Carries one arm's first joint module in a robot's torso frame. Datum: the module's axis, which is horizontal, and the module's seat face.

- Module: flat ring of 85 mm diameter with a 54 mm spigot, 2 high. Six M3 screws, class 12.9, on a 75 circle at 0, 45, 135, 180, 225 and 315° from horizontal; one 3 mm dowel at 112.5°, or at 292.5° on the other arm.
- The arm's 50 mm hub turns through the middle.
- Frame: front and rear sheets 46 mm from the axis, each with 5.5 holes 33 below and 32 above it. A top plate 47 above, with 4.5 holes 21.6 to either side. All these holes lie 6 mm from the seat face. The sheets end 45 below the axis.
- Load: 117 N m peak about the axis, 57 N m bending from a level arm.
- 100 a year, two a robot.

The part ties a round module into a box of flat plates, so it's a plate itself: 12 mm of 6061, milled, 92 × 92 mm. Its edges then meet the front and rear sheets and the top plate squarely, and the screws go straight into them: four M5, 8 deep, and two M4, 9.5 deep. Twelve millimetres leaves 3.5 mm of metal on each side of an M5 thread. The edge holes are tapped in a jig.

The 54 mm bore centres the module's spigot and clears the turning hub by 2 mm all round. Six M3 screws on the 75 circle carry the torque by friction: 117 / 0.0375 = 3,120 N, or 520 N a screw. At class 12.9 each clamps with about 4 kN, which holds 600 N at a friction of 0.15; class 8.8, with about 2.5 kN, would slip. Their heads are sunk 3.2 mm. A dowel fixes the module's angle. Both dowel holes are reamed in every plate, so one piece serves either arm.

CAD program (CadQuery, mm):

```python
"""Shoulder mount. z = 0 is the face that the module sits on; y points up."""

import math
import cadquery as cq

PITCH = {4: 0.7, 5: 0.8}
CLEAR = {3: 3.4}
HEAD_BORE = {3: 6}
SHOULDER_Z = 1348
TOP_Z = 1395
FRAME_Y = 46
MOUNT_T = 12
MOUNT_Z0 = 1303
MOUNT_BOLT_Z = (1315, 1380)
MOUNT_BOLT_Y = (-36, 36)
PCD = 75
RING_BORE = 54
MOUNT_ANGLES = (0, 45, 135, 180, 225, 315)
RING_DOWEL_ANGLE = 112.5


def polar(r, angle):
    return r * math.cos(math.radians(angle)), r * math.sin(math.radians(angle))


def circle_of(pcd, angles):
    """Places on a bolt circle."""
    return [polar(pcd / 2, a) for a in angles]


def tapped(part, origin, z_dir, m, depth):
    """A blind hole ends in the drill's point."""
    core = m - PITCH[m]
    drilled = depth + 3 * PITCH[m]
    tool = (
        cq.Workplane("XZ")
        .polyline([
            (0, 0),
            (m / 2, 0),
            (m / 2, -depth),
            (core / 2, -depth),
            (core / 2, -drilled),
            (0, -drilled - 0.3 * core),
        ])
        .close()
        .revolve(360, (0, 0, 0), (0, 1, 0))
    )
    place = cq.Plane(origin=origin, normal=z_dir).location
    return part.cut(cq.Workplane(obj=tool.val().moved(place)))


EITHER_SIDE = (RING_DOWEL_ANGLE, RING_DOWEL_ANGLE + 180)  # a bracket that serves the left and the right arm

low, top = MOUNT_Z0 - SHOULDER_Z, TOP_Z - SHOULDER_Z
part = (
    cq.Workplane("XY")
    .center(0, (low + top) / 2)
    .rect(2 * FRAME_Y, top - low)
    .extrude(MOUNT_T)
    .edges("|Z and <Y")
    .fillet(4)
    .faces(">Z")
    .workplane(origin=(0, 0, MOUNT_T))
    .hole(RING_BORE)
    .pushPoints(circle_of(PCD, MOUNT_ANGLES))
    .cboreHole(CLEAR[3], HEAD_BORE[3], 3.2)
    .pushPoints(circle_of(PCD, EITHER_SIDE))
    .hole(3)  # For a dowel pin.
)

for s in (-1, 1):
    for z in MOUNT_BOLT_Z:
        part = tapped(part, (s * FRAME_Y, z - SHOULDER_Z, MOUNT_T / 2), (s, 0, 0), 5, 8)
for y in MOUNT_BOLT_Y:
    part = tapped(part, (y * 0.6, top, MOUNT_T / 2), (0, 1, 0), 4, 9.5)

result = part
```
